Design the top of a plastering robot's cabinet; 200 are needed a year. The cabinet is 490 mm wide and 414 mm long, and its side walls end 50 mm below the top surface. Distances are from the rear edge and the centreline. A console 394 mm wide covers the deck from 2 to 168 mm; under it, cables come up, and a brace's foot brackets, 108 mm wide overall, rise through the deck from 125 to 155 mm. The brace, 50 mm across at its eye, leans forward from there. A tilt sensor, 50 mm long and 70 mm wide, pokes through at 362 mm. Brace and sensor move up to 10 mm sideways and 8 mm fore and aft. The sensor's hood takes M4 screws at 332 and 392 mm, 77 mm either side. Two round connectors, 25 mm bodies with M3 screws on a 27 mm square, sit at 357 mm, 160 mm either side. Mortar drips on it.

A flat lid would hold wet mortar at its edges and need corner seams. I bend the deck from one 1.5 mm DC01 sheet, with both sides rolled down at a 45 mm outer radius. The shoulders shed drips and stiffen the sheet, and 5 mm of straight edge remains below each for the weld to the side wall.

All openings are laser cut in the flat. Under the console a hatch of 148 × 350 mm lets cables and brackets through. A notch 76 mm wide runs on to 190 mm, where the brace leans forward. The console ends at 168 mm, so the last 22 mm of the notch lies in front of it, where mortar would drip through into the cabinet. The notch can't end under the console, for the brace's eye reaches 173 mm when it moves forward. I therefore cover the notch from 168 to 202 mm with a flap of 1 mm EPDM rubber, 100 mm wide. It is glued to the coated deck along its front and both sides, 12 mm wide, and its rear edge is left free to give way to the eye. A 3 mm flap would catch the console's front plate, which stands 1.5 mm off the deck and is drawn off forward.

The sensor's opening is 88 × 118 mm. That leaves at least 19 mm round it for its 10 mm of movement, and stays inside the hood's screws.

The connectors get 26 mm holes with four 3.4 mm holes each. The hood's four holes are 5.4 mm, for pressed-in M4 nuts. The deck is powder coated after welding.

The model, in build123d:

```python
"""Deck. About the middle of its rear edge, top on z = 0."""

from build123d import *

CLEAR = {3: 3.4, 4: 4.5, 5: 5.5, 6: 6.6, 8: 9, 10: 11, 12: 13}
CLINCH_HOLE = {3: 4.2, 4: 5.4, 5: 6.4}
SHEET = 1.5  # thickness; the shoulders are bent at an inner radius of SHOULDER_R - SHEET
CAB_W = 490
CAB_REAR = -512
CAB_FRONT = -98
SEAM_Z = 798
DECK_Z = 848
SHOULDER_R = 45
CAB_L = CAB_FRONT - CAB_REAR
PLUG_X, PLUG_Y, PLUG_HOLE, PLUG_PITCH = -155, 160, 26, 27  # MS3102 shell 18
STRUT_SLOT_W = 76
STRUT_NOTCH_X = -322  # in front of the console, a rubber flap glued on after coating covers the notch
HATCH_W, HATCH_X = 350, (-495, -347)
SENSOR_X = -150
BOX_L = 100
BOX_W = 130
BOX_SCREWS = [(x, y * (BOX_W / 2 + 12)) for x in (-30, 30) for y in (-1, 1)]
PLUG_PLACES = [(PLUG_X, v * PLUG_Y) for v in (-1, 1)]
PLUG_HOLES = [(u * PLUG_PITCH / 2, v * PLUG_PITCH / 2) for u in (-1, 1) for v in (-1, 1)]
CUT = Mode.SUBTRACT


def outline(*corners):
    """A polygon; a third number rounds that corner."""
    with BuildSketch() as sketch:
        Polygon(*[corner[:2] for corner in corners], align=None)
        for corner in corners:
            if corner[2:] and corner[2]:
                fillet(sketch.vertices().sort_by_distance(corner[:2])[0], corner[2])
    return sketch.sketch


def window(u0, u1, v0, v1, r=0):
    return outline((u0, v0, r), (u1, v0, r), (u1, v1, r), (u0, v1, r))


def discs(centres, d):
    with BuildSketch() as sketch:
        with Locations(*centres):
            Circle(d / 2)
    return sketch.sketch


def bent(line, t=SHEET, r=SHEET):
    """The section of a sheet t thick that lies left of the line, with bends of inner radius r."""
    points = [Vector(p) for p in line]
    ways = [(b - a).normalized() for a, b in zip(points, points[1:])]
    lefts = [Vector(-w.Y, w.X) for w in ways]
    near, far = [(points[0], 0)], [(points[0] + lefts[0] * t, 0)]
    for p, before, after in zip(points[1:], lefts, lefts[1:]):
        turns_left = before.cross(after).Z > 0
        near.append((p, r + t if turns_left else r))
        far.append((p + (before + after) * (t / (1 + before.dot(after))), r if turns_left else r + t))
    near.append((points[-1], 0))
    far.append((points[-1] + lefts[-1] * t, 0))
    return outline(*[(p.X, p.Y, radius) for p, radius in near + far[::-1]])


def shifted(points, du=0, dv=0):
    return [(u + du, v + dv) for u, v in points]


def pad(sketch, axis, a, b, mode=Mode.ADD):
    """Extrudes the sketch along the axis from a to b."""
    a, b = sorted((a, b))
    plane = {"X": Plane.YZ.offset(a), "Y": Plane.XZ.offset(-a), "Z": Plane.XY.offset(a)}[axis]
    extrude(plane * sketch, b - a, dir=getattr(Axis, axis).direction, mode=mode)


def holes(centres, d, axis, a, b):
    pad(discs(centres, d), axis, a, b, CUT)


half, drop = CAB_W / 2, SEAM_Z - DECK_Z
rear, front = (x - CAB_REAR for x in HATCH_X)
hatch = [(rear, HATCH_W / 2, 8), (front, HATCH_W / 2, 8), (front, STRUT_SLOT_W / 2), (STRUT_NOTCH_X - CAB_REAR, STRUT_SLOT_W / 2, 8)]
box_x = SENSOR_X - CAB_REAR
with BuildPart() as deck:
    pad(bent([(half, drop), (half, 0), (-half, 0), (-half, drop)], SHEET, SHOULDER_R - SHEET), "X", 0, CAB_L)
    pad(outline(*hatch, *[(c[0], -c[1], *c[2:]) for c in reversed(hatch)]), "Z", -SHEET, 0, CUT)
    pad(window(box_x - BOX_L / 2 + 6, box_x + BOX_L / 2 - 6, 6 - BOX_W / 2, BOX_W / 2 - 6, 6), "Z", -SHEET, 0, CUT)
    holes(shifted(BOX_SCREWS, box_x), CLINCH_HOLE[4], "Z", -SHEET, 0)
    for x, y in shifted(PLUG_PLACES, -CAB_REAR):
        holes([(x, y)], PLUG_HOLE, "Z", -SHEET, 0)
        holes(shifted(PLUG_HOLES, x, y), CLEAR[3], "Z", -SHEET, 0)

result = deck.part
```
